This part drives a steel-cored rubber track on a slow machine that works in grit and mud. The belt's pitch is 72 mm. Where it wraps the drive, its inner face runs at a radius of 125 mm and its pitch line at 137.5 mm. In each pitch the belt has an opening 40 mm long and 24 mm wide.

The hub motor offers a 140 mm spigot and a flat flange with nine M10 threads on a 168 mm circle. It turns either way with 1,200 N m at working pressure. With two on each machine, 100 are needed a year.

The pitch line fixes the tooth count: 2 x pi x 137.5 / 72 = 12. Strength is easily had. The pull at the pitch line is 1,200 / 0.1375 = 8.7 kN, and if one tooth takes it all, bending at its foot is about 34 MPa. Grit is the real load, so the material is wear steel of 450 HB, cut by laser with the screw holes drilled.

The plate is 19.05 mm thick, which leaves about 2.5 mm on each side in the belt's openings. The body's radius is 125 mm, so the belt's inner face rests on it. Each tooth is about 32 mm wide there, against a 40 mm opening, and tapers to a rounded tip at 147 mm. The mesh should be tried with the first belts.

A 140.35 mm bore centres the sprocket on the spigot, and nine 11 mm holes take the screws.

CAD program (CadQuery, mm):

```python
"""Sprocket."""

import math
import cadquery as cq

T19 = 19.05
CLEAR = {3: 3.4, 4: 4.5, 5: 5.5, 6: 6.6, 8: 9, 10: 11, 12: 13.5, 16: 17.5}  # clearance holes
WELD_PLAY = 0.35
TEETH = 12
WHEEL_R = 125
DRIVE_PILOT = 140
DRIVE_CIRCLE = 168
SPROCKET_SCREWS = 9


def sin(degrees):
    return math.sin(math.radians(degrees))


def cos(degrees):
    return math.cos(math.radians(degrees))


def heading(a, b):
    return math.degrees(math.atan2(b[1] - a[1], b[0] - a[0]))


def polar(radius, degrees, about=(0, 0)):
    return about[0] + radius * cos(degrees), about[1] + radius * sin(degrees)


# each flank runs from a sharp root corner tangent to the round tip
root, tip, tip_r = (WHEEL_R - 6, -19), (WHEEL_R + 15, 0), 7
side = heading(root, tip) - 90 - math.degrees(math.asin(tip_r / math.dist(root, tip)))
tooth = (
    cq.Workplane("XY")
    .moveTo(*root)
    .lineTo(*polar(tip_r, side, tip))
    .threePointArc(polar(tip_r, 0, tip), polar(tip_r, -side, tip))
    .lineTo(root[0], -root[1])
    .close()
    .extrude(T19 / 2, both=True)
)

sprocket = (
    cq.Workplane("XY")
    .circle(WHEEL_R)
    .circle((DRIVE_PILOT + WELD_PLAY) / 2)
    .polarArray(DRIVE_CIRCLE / 2, 0, 360, SPROCKET_SCREWS)
    .circle(CLEAR[10] / 2)
    .extrude(T19 / 2, both=True)
)
for k in range(TEETH):
    sprocket = sprocket.union(tooth.rotate((0, 0, 0), (0, 0, 1), 360 * k / TEETH))

result = sprocket
```
